A micro servo needs a top that houses its gears, steadies the shafts and bolts to the bracket. x is from the output end, z from the base.

- Body: 19.6 x 8.0 mm at its foot, drafted to 19.5 x 7.9 mm at its rim, z 11.7, with four round pegs, 1.1 x 1.5 high, at x 1.05 and 18.55, y ±2.95.
- Output at x 4.05: a 4.0 mm journal turns in this part and continues upward; thrust face at z 17.94.
- Pin tips: 0.86 mm at x 8.05, z 19.1; 0.61 mm at x 12.2, z 15.4. The gears on them end at z 17.94 and 14.18.
- Wheels: at x 4.05, 6.3 across to z 13.22, then 5.96 to z 17.89; at x 8.05, 6.3 to z 14.88, then a 3.16 pinion to z 17.94; at x 12.2, 5.8 to z 13.22; at x 15.75, a 1.9 pinion to z 13.85.
- Bracket: cut-out 20.0 x 8.4, 1.4 mm screws 23.6 apart, face at z 11.7.
- Load: 59 mN·m output torque; 24 N gear force near the top of the longer pin.
- Broad walls fill only from about 1 mm.
- Yearly need: 300,000.

The output bore and both pin sockets must stand true to each other, so one core forms them all in a single ABS moulding. The general wall is 1.05 mm. That leaves 5.9 mm inside, too little for 6.3 mm wheels, so round pockets hollow the sides to 0.75 mm, in strips narrow enough to fill.

Over the output the roof rises as a 7.9 mm turret to z 18.9, with a lobe for the longer pin. Its 4.1 mm bore gives the journal 0.1 mm of play. The sockets are 0.02 mm over the pins and end 0.05 mm above their tips, so the pins can't climb out. A small boss on the lobe keeps plastic over the end of the longer pin's socket.

Hexagonal holes, 1.05 mm across the flats, grip the pegs on six lines, which takes less force than a full round press fit. The lugs are 1.1 mm thick and 27.4 mm over both, with 1.6 mm holes.

The part in FreeCAD (millimetres):

```python
"""Gear cover."""

import math
import FreeCAD as App
import Part
from FreeCAD import Vector

CASE_L, CASE_W, CASE_H = 19.6, 8.0, 16.3  # length and width at the cover's foot; height from base to roof
MID = CASE_L / 2
SEAM = 11.7  # rim of the body and foot of the cover
CORNER, EDGE_R = 0.8, 0.3
DRAFT = 0.5
LEAN = math.tan(math.radians(DRAFT))
WALL = 1.05  # on these machines ABS fills less only in narrow strips
SLIP = 0.02
RUN = 0.04
PEG_GRIP = 0.05
LEAD_IN = 0.1
CENTRES = 4.0
PIN_CENTRES = 4.15
OUT_X = 4.05
PIN_A_X = OUT_X + CENTRES
PIN_B_X = PIN_A_X + PIN_CENTRES
CREST_X, CREST_R, NOSE_H = 15.0, 6.0, 15.0  # the roof falls from the crest to the motor end
TURRET_H, LOBE_BLEND = 18.9, 3.0
TURRET_D, LOBE_D, TURRET_WALL = 7.9, 5.1, 0.84
BOSS_D, BOSS_H = 2.0, 0.5
LUG_SPAN, LUG_W, LUG_R, LUG_T = 27.4, 7.4, 3.0, 1.1
LUG_HOLE_D, LUG_PITCH = 1.6, 23.6
ROOF_Z, CEILING_Z = CASE_H - WALL, 18.0  # undersides of the roof and the turret
POCKET_D, GEAR_1_POCKET_D, POCKET_Z = 6.5, 6.1, 13.6  # the walls are hollowed beside the wheels; the pockets at x 4.05 and 12.2 end at POCKET_Z
POST = 1.4  # leg of the corner posts
PEG_D = 1.1
PEG_HOLE_DEPTH = 2.4
BORE_D, SMALL_BORE_D = 0.9, 0.65  # of the gears on the longer pin; of the gear on the shorter one
PIN_FOOT, PIN_A_L, PIN_B_L = 9.4, 9.7, 6.0
PIN_A_D, PIN_B_D = BORE_D - RUN, SMALL_BORE_D - RUN
SOCKET_BOSS_D = 1.8
SOCKET_BOSS_Z = 14.3
PIN_END_ROOM = 0.05
JOURNAL_D, JOURNAL_PLAY = 4.0, 0.1
PEGS = [(MID + i * (CASE_L / 2 - WALL), j * (CASE_W / 2 - WALL)) for i in (-1, 1) for j in (-1, 1)]
PINS = [(PIN_A_X, PIN_A_D, PIN_A_L, CEILING_Z, TURRET_H), (PIN_B_X, PIN_B_D, PIN_B_L, SOCKET_BOSS_Z, CASE_H)]


def turret_outline(inset, z):
    """The turret and its lobe over pin A."""
    r1, r2, blend = TURRET_D / 2 - inset, LOBE_D / 2 - inset, LOBE_BLEND + inset
    # the centres of the blends lie at r1 + blend from the turret's axis and at r2 + blend from the lobe's
    along = (CENTRES**2 + (r1 + blend) ** 2 - (r2 + blend) ** 2) / (2 * CENTRES)
    up = math.sqrt((r1 + blend) ** 2 - along**2)
    c1, c2 = Vector(OUT_X, 0, z), Vector(PIN_A_X, 0, z)

    def blend_points(side):
        centre = Vector(OUT_X + along, side * up, z)
        u1 = (centre - c1).normalize()
        u2 = (centre - c2).normalize()
        middle = (u1 + u2).normalize()
        return c1 + u1 * r1, centre - middle * blend, c2 + u2 * r2

    a1, a2, a3 = blend_points(1)
    b1, b2, b3 = blend_points(-1)
    return Part.Wire([
        Part.Arc(a1, c1 - Vector(r1, 0, 0), b1).toShape(),
        Part.Arc(b1, b2, b3).toShape(),
        Part.Arc(b3, c2 + Vector(r2, 0, 0), a3).toShape(),
        Part.Arc(a3, a2, a1).toShape(),
    ])


def roof_outline(inset):
    """The cover seen from the side: a flat roof, a round crest and the slope to the motor end."""
    slope = (CASE_H - NOSE_H) / (CASE_L - CREST_X)
    angle = math.atan(slope)
    crest_x = CREST_X - inset * math.tan(angle / 2)
    top, end = CASE_H - inset, CASE_L + 1
    r = CREST_R - inset
    t = r * math.tan(angle / 2)

    def point(x, z):
        return Vector(x, -CASE_W, z)

    start = point(crest_x - t, top)
    middle = point(crest_x - t + r * math.sin(angle / 2), top - r + r * math.cos(angle / 2))
    finish = point(crest_x + t * math.cos(angle), top - t * math.sin(angle))
    straight = Part.makePolygon([
        finish,
        point(end, top - slope * (end - crest_x)),
        point(end, SEAM - 1),
        point(-1, SEAM - 1),
        point(-1, top),
        start,
    ])
    return Part.Face(Part.Wire(straight.Edges + [Part.Arc(start, middle, finish).toShape()]))


def chamber_outline(inset, z):
    """The room of the gears at the seam, between the corner posts."""
    x, y = CASE_L / 2 - WALL - inset, CASE_W / 2 - WALL - inset
    leg = POST - (2 - math.sqrt(2)) * inset
    corners = [
        (x, y - leg), (x - leg, y), (leg - x, y), (-x, y - leg),
        (-x, leg - y), (leg - x, -y), (x - leg, -y), (x, leg - y),
    ]
    points = [Vector(MID + px, py, z) for px, py in corners]
    return Part.makePolygon(points + points[:1])


def rounded_outline(length, width, radius, z):
    """A rectangle with round corners about the middle of the case."""
    arcs = []
    for i, j, start in ((1, 1, 0), (-1, 1, 90), (-1, -1, 180), (1, -1, 270)):
        centre = Vector(MID + i * (length / 2 - radius), j * (width / 2 - radius), z)
        arcs.append(Part.makeCircle(radius, centre, Vector(0, 0, 1), start, start + 90))
    edges = []
    for arc, following in zip(arcs, arcs[1:] + arcs[:1]):
        edges += [arc, Part.makeLine(arc.Vertexes[-1].Point, following.Vertexes[0].Point)]
    return Part.Wire(edges)


def fillet_top(shape, z, radius):
    return shape.makeFillet(radius, [e for e in shape.Edges if e.CenterOfMass.z > z - 0.01])


def socket(x, z, radius, depth):
    """A hole upwards from z, with a lead-in at its mouth."""
    hole = Part.makeCylinder(radius, depth, Vector(x, 0, z))
    return hole.fuse(Part.makeCone(radius + LEAD_IN, radius, LEAD_IN, Vector(x, 0, z)))


# room
height = CASE_H - SEAM
room = Part.makeLoft([chamber_outline(0, SEAM), chamber_outline(LEAN * height, CASE_H)], True, True)
room = room.common(roof_outline(WALL).extrude(Vector(0, 2 * CASE_W, 0)))
hollows = []
for x, d, top in ((OUT_X, POCKET_D, POCKET_Z), (PIN_A_X, POCKET_D, ROOF_Z), (PIN_B_X, GEAR_1_POCKET_D, POCKET_Z)):
    hollows.append(Part.makeCone(d / 2, d / 2 - LEAN * (top - SEAM), top - SEAM, Vector(x, 0, SEAM)))
hollows.append(Part.makeLoft([
    turret_outline(TURRET_WALL, POCKET_Z),
    turret_outline(TURRET_WALL + LEAN * (CEILING_Z - POCKET_Z), CEILING_Z),
], True, True))
room = room.multiFuse(hollows).removeSplitter()
room = room.cut(Part.makeCylinder(SOCKET_BOSS_D / 2, ROOF_Z - SOCKET_BOSS_Z, Vector(PIN_B_X, 0, SOCKET_BOSS_Z)))

# turret
turret = Part.Face(turret_outline(0, ROOF_Z)).extrude(Vector(0, 0, TURRET_H - ROOF_Z))
turret = fillet_top(turret, TURRET_H, EDGE_R)

# lugs
lugs = Part.Face(rounded_outline(LUG_SPAN, LUG_W, LUG_R, SEAM)).extrude(Vector(0, 0, LUG_T))
lugs = fillet_top(lugs, SEAM + LUG_T, EDGE_R / 2)
for x in (MID - LUG_PITCH / 2, MID + LUG_PITCH / 2):
    lugs = lugs.cut(Part.makeCylinder(LUG_HOLE_D / 2, LUG_T + 2, Vector(x, 0, SEAM - 1)))

# cover
inset = LEAN * (TURRET_H - SEAM)
cover = Part.makeLoft([
    rounded_outline(CASE_L, CASE_W, CORNER, SEAM),
    rounded_outline(CASE_L - 2 * inset, CASE_W - 2 * inset, CORNER - inset, TURRET_H),
], True, True)
cover = cover.common(roof_outline(0).extrude(Vector(0, 2 * CASE_W, 0))).removeSplitter()
cover = cover.makeFillet(EDGE_R, [e for e in cover.Edges if e.BoundBox.ZMin > SEAM + LUG_T])
cover = cover.multiFuse([turret, lugs]).removeSplitter()
for x, *_, z in PINS:
    boss = Part.makeCylinder(BOSS_D / 2, BOSS_H, Vector(x, 0, z))
    # only the rim of the top, not the cylinder's seam
    rim = [e for e in boss.Edges if e.BoundBox.ZMin > z + BOSS_H - 0.01]
    cover = cover.fuse(boss.makeFillet(EDGE_R / 2, rim))
cover = cover.removeSplitter().cut(room)
cover = cover.cut(socket(OUT_X, CEILING_Z, (JOURNAL_D + JOURNAL_PLAY) / 2, WALL))
for x, d, length, mouth, _ in PINS:
    cover = cover.cut(socket(x, mouth, (d + SLIP) / 2, PIN_FOOT + length + PIN_END_ROOM - mouth))
hex_r = (PEG_D - PEG_GRIP) / 2 / math.cos(math.radians(30))
for x, y in PEGS:
    points = [
        Vector(x + hex_r * math.cos(math.radians(60 * i)), y + hex_r * math.sin(math.radians(60 * i)), SEAM)
        for i in range(6)
    ]
    cover = cover.cut(Part.Face(Part.makePolygon(points + points[:1])).extrude(Vector(0, 0, PEG_HOLE_DEPTH)))
    cover = cover.cut(Part.makeCone(PEG_D / 2 + LEAD_IN, PEG_D / 2 - LEAD_IN, 2 * LEAD_IN, Vector(x, y, SEAM)))

result = cover.removeSplitter()
Part.show(result)
```
